A sealing latch on an outdoor cover must turn freely for decades and fall shut by its own weight. You are designing its pivot, which must not be removable from the front without damage.

With the cover's front face as z 0 and the pivot's axis as centre: the cover is 1.5 mm painted steel with a 4.1 mm hole. The latch is 2 mm stainless steel with a 5.7 mm hole and lies against the cover. Behind the cover, keep within 8 mm of the axis and less than 4.5 mm from the front face, where the edge of the box's floor stands. The latch turns by most of a circle each time the cover is opened. Its padlock may be tugged by hand. Each box has three, which makes 60,000 a year.

A screw could be undone and a plain rivet would pinch the latch. A shoulder rivet does neither: setting it clamps only the cover.

The shoulder is 5.5 mm across and 2.3 mm long. In the latch's hole that gives 0.2 mm of play across, and 0.3 mm along the axis over the 2 mm sheet, so the latch can fall by its own weight. The head is 9 mm across, 1.65 mm wider all round than the hole, and its edge is rounded to 1.2 mm, which gives pliers little to hold.

A 4 mm shank passes through the cover, and its tail is set to 6 x 1.4 mm behind. That volume takes about 3.2 mm of shank, less than one diameter, so it upsets without buckling.

Stainless steel 304 matches the latch and needs no coating that the turning would wear off. Cold heading makes this shape without cutting.

CAD program (OpenSCAD, mm):

```openscad
// Latch rivet. Shoulder rivet, as set. The shoulder seats on the cover at z = 0.

$fn = 96;

T = 1.5;
RIVET_D = 4;
RIVET_R = 1.2;
RIVET_SHOULDER = [5.5, 2.3];  // diameter, height
RIVET_HEAD = [9, 1.6];
RIVET_TAIL = [6, 1.4];

module rivet() {
    top = RIVET_SHOULDER[1] + RIVET_HEAD[1];
    bottom = -T - RIVET_TAIL[1];
    steps = $fn / 4;

    rotate_extrude()
        polygon(concat(
            [
                // tail
                [0, bottom],
                [RIVET_TAIL[0] / 2, bottom],
                [RIVET_TAIL[0] / 2, -T],
                // shank
                [RIVET_D / 2, -T],
                [RIVET_D / 2, 0],
                // shoulder
                [RIVET_SHOULDER[0] / 2, 0],
                [RIVET_SHOULDER[0] / 2, RIVET_SHOULDER[1]],
                // head
                [RIVET_HEAD[0] / 2, RIVET_SHOULDER[1]]
            ],
            // rounded rim of the head
            [for (i = [0 : steps])
                let (a = 90 * i / steps)
                [RIVET_HEAD[0] / 2 - RIVET_R + RIVET_R * cos(a),
                 top - RIVET_R + RIVET_R * sin(a)]],
            [[0, top]]
        ));
}

rivet();
```
